Springs above open food need a cover that comes off by hand, without loose screws. It is made in two halves, and this is the front one.

Datum: the spring's axis and middle.

- Spring: 14.2 mm across, 52 mm long. At each end, a block with its plates (16.4 mm deep, 9 mm high) passes out through the cover. Screw heads widen this to 22.4 mm over a height of 5.5 mm.
- Rear half: meets this one on a plane 3 mm behind the axis. There it is 65.4 mm long and 20.2 mm high, with 1.5 mm walls.
- It has a window in its roof and one in its floor, each 11 mm wide, from 4.4 to 6.4 mm behind the axis.
- The cover rides on the spring unit and carries no load. It is opened at every joint service.
- Hot water and detergent. 900 a year.

A thin shell with catches, opened again and again in detergent, suits injection-moulded polypropylene.

The half is a tray 16 mm deep with 1.5 mm walls to match its partner, and it narrows by 1 degree from the parting plane so that it leaves the mould. The clips' barbs are undercut, so the mould also needs two slides, one above and one below. The front corners are rounded to 7 mm. Slots in both ends pass the blocks with 0.4 mm to spare and the screw heads with 0.5. They are open at the parting plane, so the half goes on from the front.

Two clips, 10 mm wide and 1 mm thick, grow from ribs under the roof and over the floor, and their 0.6 mm barbs drop into the windows. At the spring's axis the ribs still clear the coils by a quarter of a millimetre.

Only 3.2 mm of each clip stands free beyond the parting plane, so snapping relies on the thin walls giving way too. That is to be tested over many openings.

The barbs' backs slope at 45 degrees, from 4.4 mm behind the axis at the foot to 5 mm at the top, so that a firm pull frees them. Square backs would only lock under a pull, and no finger reaches them in windows 2 mm wide. A pinch wouldn't free them either: it brings the ribs against the coils after a quarter of a millimetre, while the barbs hold by almost half. With friction of about 0.3 between the halves, only backs steeper than 73 degrees would lock. The pull bends the same walls as snapping on does, so the test of many openings must also show how firm it has to be.

The model, in build123d:

```python
"""Spring cover front. The wider half, with a clip on a rib under its roof and one over its floor."""

import math
from build123d import *

LINK_T = 1.2
BLOCK_W = 14
BLOCK_H = 9
SHROUD, SHROUD_R, SHROUD_WALL, SHROUD_SPLIT, SHROUD_DRAFT, SLOT_DRAFT = (65.4, 26, 20.2), 7, 1.5, 3, 1, 0.2
SHROUD_SLOTS = ((BLOCK_W + 2 * LINK_T + 0.4, BLOCK_H + 0.4), (22.9, 6))
CLIP_L, CLIP_T, CLIP_TIP, CLIP_BARB = 10, 1, 6.2, 0.6


def creases(part):
    """The edges at which two faces meet at an angle."""
    faces = {}
    for face in part.faces():
        for edge in face.edges():
            faces.setdefault(edge, []).append(face)
    return [e for e, f in faces.items() if len(f) == 2 and f[0].normal_at(e @ 0.5).get_angle(f[1].normal_at(e @ 0.5)) > 5]


ALONG_X = Plane.YZ  # places are (y, z), levels are x
ALONG_Y = Plane.ZX  # places are (z, x), levels are y


def shroud_outline(plane, across, inset):
    """A spring cover seen along x or z: it narrows to both sides of its split. The sketch's first axis is y."""
    half, slope = SHROUD[1] / 2 - inset, math.tan(math.radians(SHROUD_DRAFT))
    side = [(y, across / 2 - inset - slope * abs(y - SHROUD_SPLIT)) for y in (half, SHROUD_SPLIT, -half)]
    with BuildSketch(plane) as outline:
        Polygon(*side, *[(y, -v) for y, v in reversed(side)], align=None)
    return outline.sketch


def shroud_body(inset, keep):
    length, width, height = SHROUD
    with BuildPart() as part:
        extrude(shroud_outline(ALONG_X, height, inset), length, both=True)
        fillet([e for e in part.edges().filter_by(Axis.X) if abs(e.center().Y) > width / 3], SHROUD_R - inset)
        extrude(shroud_outline(Plane.YX, length, inset), height, both=True, mode=Mode.INTERSECT)
        split(bisect_by=ALONG_Y.offset(SHROUD_SPLIT), keep=keep)
        if not inset:
            fillet([e for e in creases(part.part) if abs(e.center().X) > length / 3 and abs(e.center().Y - SHROUD_SPLIT) > 0.1], SHROUD_WALL)
    return part.part


def shroud(keep):
    """One half of a spring cover, with the slots in its ends."""
    outside, inside = shroud_body(0, keep), shroud_body(SHROUD_WALL, keep)
    with BuildPart() as part:
        add(outside)
        add(inside, mode=Mode.SUBTRACT)
        with BuildSketch(ALONG_X):
            for wide, high in SHROUD_SLOTS:
                side = [(wide / 2, high / 2), (SHROUD_SPLIT, high / 2 + SLOT_DRAFT), (-wide / 2, high / 2)]
                Polygon(*side, *[(y, -z) for y, z in reversed(side)], align=None)
        extrude(amount=SHROUD[0], both=True, mode=Mode.SUBTRACT)
    return part.part


half, wall = shroud(Keep.BOTTOM), SHROUD[2] / 2 - SHROUD_WALL
z, root, catch = wall - 0.15, SHROUD_R / 2 - SHROUD[1] / 2, CLIP_TIP - 1.8
with BuildPart() as part:
    add(half)
    with BuildSketch(ALONG_X):
        Polygon((root, z - CLIP_T - 0.2), (CLIP_TIP, z - CLIP_T), (CLIP_TIP, z), (catch + CLIP_BARB, z + CLIP_BARB),  # a pull frees the sloped back
                (catch, z), (SHROUD_SPLIT, z), (SHROUD_SPLIT, wall + 0.1), (root, wall + 0.1), align=None)
        mirror(about=Plane.XZ)
    extrude(amount=CLIP_L / 2, both=True)

result = part.part
```
